- One of a row of cooling fins on a processor's heat sink; neighbouring fins stand 2 mm apart.
- Length: the base gives x = 66.2 to 135.6 mm, measured from the card's front edge.
- Height: 9.47 mm free above the base.
- Base: nickel-plated aluminium plate, to which the fins are soldered.
- Neighbours: fins of the same section before and behind, some of them shorter (x = 82.5 to 122.7). All interlock at x = 87.5 and 117.5, so that the stack can be handled before soldering. Each new fin is lowered onto the one before.
- Heat: about 0.5 W for this fin, into air at 3 m/s along x. The air must not escape upward from between the fins.
- 22 in each product: 1.1 million a year.

At 1.1 million a year the fin has to fall finished from a fast progressive die. It is 0.2 mm aluminium 1050, nickel plated so that solder wets it. With 50 W/m²K on both faces, a 9 mm fin of this thickness still works at about 94% of its area.

The strip is 66.5 mm long and folded into a channel: a 9 mm web with a 2.05 mm flange at top and foot. The flanges butt on the next fin's bends, which sets the 2 mm pitch without a jig. The feet give the solder its area, and the tops close the ducts.

Two locks sit 19 and 49 mm from the front end, where the short neighbours also reach. At the top, a tongue steps down behind the next fin's web and hooks it. At the foot, a dovetail key 2.2 mm wide lies in the next fin's socket. An opening in the web above each socket lets the key in as the fins are lowered together.

The part in CadQuery (millimetres):

```python
"""Main fin, the first of the 22, in its place on the card.

x runs from the card's front edge, and z from the lowest edge of the card's bracket (FLANGE_Z0): the base's top is at z = 11.01.
"""

import cadquery as cq

FLANGE_Z0 = -6.01
CHIP_H = 2.6
TIM_T = 0.2
BASE_Z = CHIP_H + TIM_T
BASE_T = 2.2
FIN_T, FIN_PITCH, FIN_H, FIN_Y, FIN_FLANGE = 0.2, 2, 9, 12.6, 2.05
LOCK_XS, LOCK_W, LOCK_TIP, LOCK_L = [37.5, 62.5, 87.5, 117.5], 3.3, 1.5, 1.6
LOCK_DROP, LOCK_PLAY, LOCK_LIFT, DOVETAIL_NECK, DOVETAIL_W = 1, 0.06, 0.8, 1.2, 2.2
FRONT, REAR, ROW = 68.5, 135, 18  # front end, rear end, first row


def bell(width, tip, length, height):
    """A fin's lock in plan: its notch, and the tongue that lies in the next fin's."""
    half = [(width / 2, -0.1), (width / 2, 0.55 * length), (tip / 2, 0.85 * length), (tip / 2, length)]
    outline = half + [(-x, y) for x, y in half[::-1]]
    return cq.Workplane("XY").polyline(outline).close().extrude(height).edges("|Z").edges(">>Y[1]").fillet(0.3)


def dovetail(play=0):
    """The key on a fin's foot, and with play its socket in the next fin's."""
    half = [(DOVETAIL_NECK / 2 + play, 0), (DOVETAIL_NECK / 2 + play, 3 * FIN_T), (DOVETAIL_W / 2 + play, 1.5)]
    outline = half + [(-x, y) for x, y in half[::-1]]
    return cq.Workplane("XY").polyline(outline).close().extrude(FIN_T).edges("|Z").edges(">Y").fillet(0.1)


def make_lock():
    t, hook = FIN_T, FIN_PITCH + 1.5 * FIN_T + LOCK_PLAY
    step = FIN_H - LOCK_DROP
    # the tongue steps down behind the next fin's web, and hooks it
    strip = (
        cq.Workplane("YZ")
        .moveTo(FIN_PITCH - t, FIN_H)
        .lineTo(hook - 1.5 * t, FIN_H)
        .tangentArcPoint((2 * t, -2 * t))
        .lineTo(hook + t / 2, step + t)
        .tangentArcPoint((t, -t))
        .lineTo(2 * FIN_PITCH, step)
        .lineTo(2 * FIN_PITCH, step - t)
        .lineTo(hook + 1.5 * t, step - t)
        .tangentArcPoint((-2 * t, 2 * t))
        .lineTo(hook - t / 2, FIN_H - 2 * t)
        .tangentArcPoint((-t, t))
        .lineTo(FIN_PITCH - t, FIN_H - t)
        .close()
        .extrude(LOCK_W, both=True)
    )
    plan = bell(LOCK_W - 0.3, LOCK_TIP - 0.3, LOCK_L - 0.1, FIN_H).translate((0, FIN_PITCH, 0))
    # the key lies flat in the next fin's foot
    key = dovetail().translate((0, FIN_PITCH, 0))
    return strip.intersect(plan), key


def make_fin():
    t, length = FIN_T, REAR - FRONT
    # both flanges butt on the next fin's bends, which sets the pitch
    inside = (
        cq.Workplane("XY", origin=(0, t, t))
        .box(length, FIN_FLANGE, FIN_H - 2 * t, centered=False)
        .edges("|X and <Y")
        .fillet(t)
    )
    fin = (
        cq.Workplane("XY")
        .box(length, FIN_FLANGE, FIN_H, centered=False)
        .edges("|X and <Y")
        .fillet(2 * t)
        .cut(inside)
    )

    notch = bell(LOCK_W, LOCK_TIP, LOCK_L, 2.5 * t).translate((0, 0, FIN_H - 2.5 * t))
    socket = dovetail(LOCK_PLAY).translate((0, LOCK_PLAY / 2, 0))
    way_in = cq.Workplane("XY").box(  # the key's way in
        DOVETAIL_W + 0.2, 2.5 * t, LOCK_LIFT + 1.5 * t, centered=(True, False, False)
    )
    tongue, key = make_lock()

    for x in [place - FRONT for place in LOCK_XS if FRONT < place < REAR]:
        for tool in (notch, socket, way_in):
            fin = fin.cut(tool.translate((x, 0, 0)))
        for part in (tongue, key):
            fin = fin.union(part.translate((x, 0, 0)))
    return fin


result = make_fin().translate((FRONT, FIN_Y + ROW * FIN_PITCH, BASE_Z + BASE_T - FLANGE_Z0))
```
